Design the pressing piece of a shelf clamp. The shelf slides on a plastic mast, 42.2 mm across, and must be locked by one M4 screw without marking it.

Datum: the screw's axis, with x = 0 at the back wall of the piece's pocket. The mast's surface is at x = 5.1. The pocket is 22.6 mm wide at the top and 10.6 mm wide beside the screw. Its back wall ends 5.75 mm above the screw, and that edge serves as a pivot. The screw pulls the lower end against the wall by a 7 mm square nut.

The piece must reach up and press on the mast 12.25 mm above the screw. The shelf's front jaws take the reaction 4.1 mm lower. Pot and shelf tip the joint with 0.48 N m. The force must not depend on how hard the screw is turned. It gets splashed. Fifteen a year.

The force needed is 0.48 N m / 4.1 mm = 117 N. I aim for 125 N, to be tested; friction on the mast comes on top.

A spring gives a force set by its shape. The screw draws the tail home until it lies against the wall, and further turning adds nothing at the nose. The upright part is 22 mm wide and narrows to 10 mm at the screw. Above the pivot it cranks 45° forward to the mast.

That is its shape when clamped. Made to 45°, it would only touch the mast and press with 0 N. So the bend goes 9° further, to 54°, and the program draws it so: the nose is 6.35 mm from the bend's corner, and the mast pushes it back by 6.35 mm x (sin 54° - sin 45°) = 0.65 mm. Leaf, clip and play share that travel, so the force is to be measured on a trial leaf and the bend trimmed to give 125 N.

The pivot is the worst section: 125 N x 6.5 mm = 0.81 N m on 22 x 0.61² / 6 = 1.36 mm³, about 600 MPa. That calls for hard spring strip, and stainless 301 also stands the splashes.

The nose is 12 mm wide, with its edge hollowed to lie on the round mast instead of digging in at one point. The blank is laser-cut, bent to 54° over a mandrel and tumbled to blunt the nose.

CAD program (build123d, mm):

```python
"""Clip leaf. Cranked spring of the shelf's clamp; the origin is on the screw's axis, in its back face.

It is drawn as it is made, with a bend of 54 degrees; when clamped, it sits at 45 degrees.



At a friction of 0.15 the shelf holds three times its pot; under more it tips by 4 degrees at most, and binds in its hole."""

from math import radians, sin, sqrt, tan
from build123d import *

PUSH = 0.3
NUT_AF = 7
CLEAR_M4 = 4.5
PIPE_D = 42.2
SHELF_T = 6
CLIP_H = 15.5
LEAF_T = 0.61
LEAF_W = 22
LEAF_X = -26.2
LEAF_ANGLE = 45  # as it sits when clamped
LEAF_FREE = 9  # bent so much further than it sits
LEAF_BEND = LEAF_ANGLE + LEAF_FREE
LEAF_R = 2.5
TAIL_W, TAIL_L, TAIL_TAPER = 10, (NUT_AF + PUSH) / 2, 4.5
NOSE_W, NOSE_TAPER, NOSE_DEPTH = 12, 3.5, 1.5  # the last: under the shelf's top face
LEAF_REACH, LEAF_TANGENT = -PIPE_D / 2 - LEAF_X - LEAF_T, LEAF_R * tan(radians(LEAF_BEND / 2))  # the bend's corner stays where the clamped leaf has it
LEAF_RISE = CLIP_H / 2 + SHELF_T - NOSE_DEPTH - LEAF_REACH / tan(radians(LEAF_ANGLE)) - LEAF_TANGENT  # from the screw to the bend
NOSE_L = LEAF_REACH / sin(radians(LEAF_ANGLE)) - LEAF_TANGENT
NOSE_HORN = (PIPE_D - sqrt(PIPE_D**2 - NOSE_W**2)) / 2 / sin(radians(LEAF_ANGLE))  # its edge is hollow, to lie on the mast


def leaf_tail(play, top):
    """Corners (y, z) of the leaf's upright part, about the screw."""
    half = [(TAIL_W / 2 + play, -TAIL_L), (TAIL_W / 2 + play, 0), (LEAF_W / 2 + play, TAIL_TAPER), (LEAF_W / 2 + play, top)]
    return half + [(-y, z) for y, z in half[::-1]]


knee = Axis((LEAF_T + LEAF_R, 0, LEAF_RISE), (0, 1, 0))
slope = Pos(knee.position) * Rot(0, LEAF_BEND, 0) * Pos(-LEAF_T - LEAF_R, 0, 0) * Location(Plane.YZ)
with BuildPart() as leaf:
    with BuildSketch(Plane.YZ):
        Polygon(*leaf_tail(0, LEAF_RISE), align=None)
        Circle(CLEAR_M4 / 2, mode=Mode.SUBTRACT)
    extrude(amount=LEAF_T)
    revolve(leaf.faces().sort_by(Axis.Z)[-1], knee, LEAF_BEND)
    with BuildSketch(Plane(slope)):
        with BuildLine():
            side = [(NOSE_W / 2, NOSE_L + NOSE_HORN), (NOSE_W / 2, NOSE_TAPER), (LEAF_W / 2, 0)]
            edge = Polyline(*side, *[(-y, s) for y, s in side[::-1]])
            ThreePointArc(edge @ 1, (0, NOSE_L), edge @ 0)
        make_face()
    extrude(amount=LEAF_T)

result = leaf.part
```
